A gearmotor's output shaft needs a stop that keeps it in its bearings and gives the driven hub a face to sit on. Distances run forward from the front bearing's face.

- Shaft: ground to 12.006 mm up to 8 mm, then 11.99 mm to the tip. A 4 mm keyway reaches 2 mm back under this part.
- Bearing inner ring: 12 mm bore, about 17 mm outside; only this ring may be touched.
- A fixed lip of 24 mm bore surrounds the first 2 mm.
- The hub seats at 8 mm and is drawn up by an M4 screw.
- End load 100 N towards the bearing, with no visible fastening in the way of the hub.
- Dry, indoors, in plain view. 2,000 a year.

With nothing allowed to stand out under the hub, a press fit is the simplest hold. The ring is turned from 42CrMo4, reamed to 11.98 mm and blackened.

On the 12.006 mm seat that gives 0.026 mm of grip. For a ring 16 mm outside, the pressure is 206,000 × 0.026 / 24 × (1 − 12²/16²) = 98 MPa. With friction of 0.12 over the 7.4 mm between its chamfers it holds about 3 kN, far above 100 N. The ring's own hoop stress is near 350 MPa, which is why plain soft steel is not used.

The 16 mm outside stays within the bearing's inner ring and well clear of the lip. The length is 8 mm, from bearing to hub. Warming the ring opens it enough to pass the shaft's 11.99 mm end freely before it is pressed home. All edges have 0.3 mm chamfers.

The model, in CadQuery:

```python
"""Collar."""

import cadquery as cq

SHAFT_D = 12
EDGE = 0.3
PRESS = 0.02
COLLAR_D, COLLAR_L = 16, 8

COLLAR_BORE = SHAFT_D - PRESS

result = (
    cq.Workplane("XY")
    .circle(COLLAR_D / 2)
    .circle(COLLAR_BORE / 2)
    .extrude(COLLAR_L)
    .faces("<Z or >Z")
    .edges()
    .chamfer(EDGE)
)
```
